A pool floor robot sucks water and debris up through two slots in its tray, and each slot needs a non-return flap that opens with the flow and shuts when the pump stops. The slot is 92 × 18 mm with 4 mm corners, in a level wall 3.5 mm thick; from its centre, four holes of 3.2 mm lie at x = ±12 and ±36 mm, y = 14 mm, and there is 26 mm of free height above the wall. About 1 L/s passes each slot in chlorinated water, and when the robot is lifted out level up to 100 mm of water stands on the shut flap, and about twice that when it hangs nose down; 60,000 are needed a year.

The flap must bend easily one way and bridge an 18 mm slot the other way. Silicone does both and stands chlorine. It is compression moulded in one piece with its fastenings.

The sheet is 98 × 30 × 1.5 mm. It laps the slot by 3 mm at both ends and along the free edge. Under 100 mm of water (1 kPa) a strip of this thickness sags some 2.5 mm over the slot, at a modulus of 2 MPa. That draws the edge in by under 1 mm, so it stays on its seat. Whether it also holds nose down is to be tested.

Four studs hold the other edge. Each has a 3 mm shank, as long as the wall is thick, and a 4.4 mm barb that catches behind the 3.2 mm hole. Below the barb runs a tail 2.5 mm thick and 15 mm long, which is pulled from below and then cut off. Its tip tapers to 1.8 mm, so it can be started by hand. Without the tail only 2.9 mm of tip would lie ahead of the barb's full width, and the wall is 3.5 mm thick, so nothing would come out below to grip. With it, some 12 mm hangs out below the wall when the barb meets the hole. The barbs are soft enough to strip out of plain steel, so the mould needs no slides, only a vent at the end of each tail. The flap bends at the studs, as nothing holds it down between them and the slot, so up to 26 mm of it is free. Opened upright, it stands about 25 mm high with its bend, just below the 26 mm limit.

The part in OpenSCAD (millimetres):

```openscad
// Inlet flap.

$fn = 96;

WALL = 3.5;
INLET_L = 92;
INLET_W = 18;
INLET_STUDS = [-36, -12, 12, 36];
INLET_STUD_Y = 14;
RUBBER_T = 1.5;
STUD_D = 3;
TAIL_D = 2.5;  // pulls each barb through the wall from below, and is then cut off
TAIL_L = 15;
length = INLET_L;
width = INLET_W;
studs = INLET_STUDS;
stud_y = INLET_STUD_Y;

module stud() {
    rotate_extrude()
        polygon([
            [0, 0.5],
            [0, -WALL - 3.5 - TAIL_L],
            [0.9, -WALL - 3.5 - TAIL_L],
            [TAIL_D / 2, -WALL - 1.5 - TAIL_L],
            [TAIL_D / 2, -WALL - 3.5],
            [STUD_D / 2 + 0.7, -WALL - 0.6],
            [STUD_D / 2 + 0.7, -WALL],
            [STUD_D / 2, -WALL],
            [STUD_D / 2, 0.5]
        ]);
}

module rounded_rectangle(l, w, r) {
    offset(r = r)
        square([l - 2 * r, w - 2 * r], center = true);
}

module flap() {
    linear_extrude(height = RUBBER_T)
        translate([0, (stud_y + 4 - width / 2 - 3) / 2])
            rounded_rectangle(length + 6, stud_y + 4 + width / 2 + 3, 4);
    for (x = studs)
        translate([x, stud_y, 0])
            stud();
}

flap();
```
